- The tube in which an air cylinder's piston runs; it also ties the two end covers together.
- Datum: the front cover's shoulder. The rear cover's shoulder is 125.5 mm behind it.
- Each cover enters by a 15.95 mm spigot, 6 mm long. Next to the shoulder is a groove, 15 mm in diameter and 1 mm wide, that ramps out over 0.7 mm. An O-ring sits 2.4 to 3.8 mm from the shoulder.
- Piston parts are made for a 16 mm bore. The fitted seal measures 16.6 mm and must enter the open end unharmed.
- Reed switches strapped outside must sense a magnet in the piston.
- A machine plate lies 10 mm below the axis.
- Loads: 12 bar inside, 570 N pulling the covers apart.
- Indoors, wiped with mild cleaner. The shop can't hone.
- 20,000 a year; never reopened.

Switches must see a magnet through the wall, so carbon steel is out. Stainless 304 passes the field, resists the cleaner and can be rolled. I buy precision-drawn tube with the bore finished, since we can't hone, then saw it to 125.5 mm.

The wall is 0.6 mm, 17.2 mm outside. At 12 bar the hoop stress is 1.2 × 16 / 1.2 = 16 MPa, and 570 N over 31 mm² adds 18 MPa lengthwise. Pressure would allow less wall; resistance to knocks and the rolled ends would not.

Each end is rolled 0.5 mm inward over the first 1 mm and ramps back to full size by 1.7 mm, matching the cover's groove. This needs no thread or fastener.

A chamfer 0.4 mm deep and 0.9 mm long opens each mouth to 16.8 mm before rolling, so the 16.6 mm seal enters without meeting an edge. The outside stays 1.4 mm clear of the plate.

CAD program (build123d, mm):

```python
"""Barrel. Origin: the front end. Both ends are rolled down by `rolled` once the covers are in."""

from build123d import *

BORE, STROKE = 16, 100
OVERTRAVEL = 0.5  # middle of the stroke's tolerance, +1/0
SPIGOT_L = 6
CRIMP_FLAT, CRIMP_RAMP = 1, 0.7
CRIMP_DEPTH = 0.5
BARREL_D = 17.2
BARREL_LEAD, BARREL_LEAD_L = 0.4, 0.9  # a mouth of 16.8 takes the fitted piston seal (16.6) and O-rings (16.5)
BUMPER_PROUD = 1
FRONT_LAND, SEAL_LAND, WEAR_LAND = 1.4, 1, 0.8  # the front one strikes the bumper
SEAL_GROOVE_W = 2.5
MAGNET_GROOVE_W = 2.2
WEAR_GROOVE_W = 2.3
SEAL_GROOVE_Z = FRONT_LAND
MAGNET_GROOVE_Z = SEAL_GROOVE_Z + SEAL_GROOVE_W + SEAL_LAND
WEAR_GROOVE_Z = MAGNET_GROOVE_Z + MAGNET_GROOVE_W + WEAR_LAND
PISTON_L = WEAR_GROOVE_Z + WEAR_GROOVE_W + WEAR_LAND
TRAVEL = STROKE + OVERTRAVEL
BARREL_L = 2 * (SPIGOT_L + BUMPER_PROUD) + PISTON_L + TRAVEL


def half_section(points):
    """A sketch to revolve about z, from (diameter, z) corners."""
    with BuildSketch(Plane.XZ) as section:
        with BuildLine():
            Polyline([(d / 2, z) for d, z in points], close=True)
        make_face()
    return section.sketch


rolled = CRIMP_DEPTH

neck, ramp_end = 2 * rolled, CRIMP_FLAT + CRIMP_RAMP
end = [(BORE, ramp_end), (BORE - neck, CRIMP_FLAT), (BORE - neck, BARREL_LEAD_L), (BORE - neck + 2 * BARREL_LEAD, 0),
       (BARREL_D - neck, 0), (BARREL_D - neck, CRIMP_FLAT), (BARREL_D, ramp_end)]
with BuildPart() as barrel:
    revolve(half_section(end + [(d, BARREL_L - z) for d, z in reversed(end)]), Axis.Z)

result = barrel.part
```
